Please design the bracket that hangs a 1U power unit on a 19-inch rack. Each unit has two, so we need 6,000 a year. The same part should fit left and right, and also reversed, with the unit's rear at the posts.

Measure from the rack's centre line, the case front and mid-height. The case side is at x = 216.5 mm. It has M4 threads, 2.2 mm deep, at y = 14, 38, 86, 110, 128, 152, 200 and 224 mm, each at z = ±10.6 mm. The posts leave 225 mm each side of centre. Their M6 holes are at x = 232.55 mm, z = 0 and ±15.875 mm. The rack front ends at x = 241.3 mm, and a unit may be 43.65 mm high, in a pitch of 44.45 mm.

The worst load is 18.2 Nm on each bracket, tipping the unit's rear downward. Indoor air.

An angle does the job: a side plate along the case and a flange in front of the post. It is S355MC steel, 2.5 mm thick and powder coated. At 6,000 a year of one shape, a progressive die pierces, countersinks and bends it.

The part is symmetrical about mid-height, so turning it over makes the other hand and also allows reversed mounting. Eight M4 screws use the first four hole pairs. The second four repeat their spacing 114 mm further back. Countersinks 1.5 mm deep keep the heads flush, and the side plate takes 2.5 of the 8.5 mm beside the case.

The lower rack screw pulls with 18.2 Nm / 37.7 mm = 480 N, 13.5 mm from the side plate. Half the height at 2.5 mm then sees about 285 N/mm². DC01 yields somewhere between 140 and 280 N/mm², so the full load would bend a DC01 bracket for good, at up to twice the stress it can bear. At 3 mm it would be about 190 N/mm², still too much for the softest DC01. S355MC yields at 355 N/mm² or more, 1.2 times the stress at 2.5 mm, so the bracket bears the full load without a lasting bend. It also takes the 2 mm inside bend radius without cracking.

The upper and lower holes are slots, 11 × 7 mm, to take up differences between racks. The middle hole is round, 6.6 mm.

The model, in CadQuery:

```python
"""Rack ear. The right one, about its outer corner; turned over, it is the left one."""

import cadquery as cq

WIDTH = 433
HEIGHT = 43.65
MID = HEIGHT / 2
SIDE = WIDTH / 2
SIDE_HOLES_Y = [119 + s * d for s in (-1, 1) for d in (9, 33, 81, 105)]
SIDE_HOLES_Z = (MID - 10.6, MID + 10.6)
EAR_T, EAR_R, EAR_Y, EAR_END, EAR_CORNER = 2.5, 2, -2, 123, 2  # EAR_T: in S355MC, as DC01 would bend for good
PANEL_W, RACK_HOLES, RACK_PITCH = 482.6, 465.1, 15.875
EAR_SLOT, EAR_SLOT_X, EAR_HOLE = (11, 7), 232, 6.6
CLEAR_M4, SINK_M4 = 4.5, 7.5
EAR_SCREWS = [(y, z) for y in SIDE_HOLES_Y if y < EAR_END for z in SIDE_HOLES_Z]

ear_w = PANEL_W / 2 - SIDE
ear_l = EAR_END - EAR_Y

ear = (
    cq.Workplane("XY")
    .polyline([(0, 0), (ear_w, 0), (ear_w, EAR_T), (EAR_T, EAR_T), (EAR_T, ear_l), (0, ear_l)])
    .close()
    .extrude(MID, both=True)
)
ear = ear.edges("|Z").edges(cq.NearestToPointSelector((EAR_T, EAR_T, 0))).fillet(EAR_R)
ear = ear.edges("|Z").edges(cq.NearestToPointSelector((0, 0, 0))).fillet(EAR_R + EAR_T)
ear = ear.edges("|Y").edges(">X").fillet(EAR_CORNER)
ear = ear.edges("|X").edges(">Y").fillet(EAR_T / 2)

ear = (
    ear.copyWorkplane(cq.Workplane("XZ"))
    .pushPoints([(EAR_SLOT_X - SIDE, RACK_PITCH), (EAR_SLOT_X - SIDE, -RACK_PITCH)])
    .slot2D(*EAR_SLOT)
    .cutBlind(-EAR_T)
)
ear = (
    ear.copyWorkplane(cq.Workplane("XZ"))
    .pushPoints([(RACK_HOLES / 2 - SIDE, 0)])
    .circle(EAR_HOLE / 2)
    .cutBlind(-EAR_T)
)
ear = (
    ear.copyWorkplane(cq.Workplane("YZ", origin=(EAR_T, 0, 0)))
    .pushPoints([(y - EAR_Y, z - MID) for y, z in EAR_SCREWS])
    .cskHole(CLEAR_M4, SINK_M4, 90)
)

result = ear
```
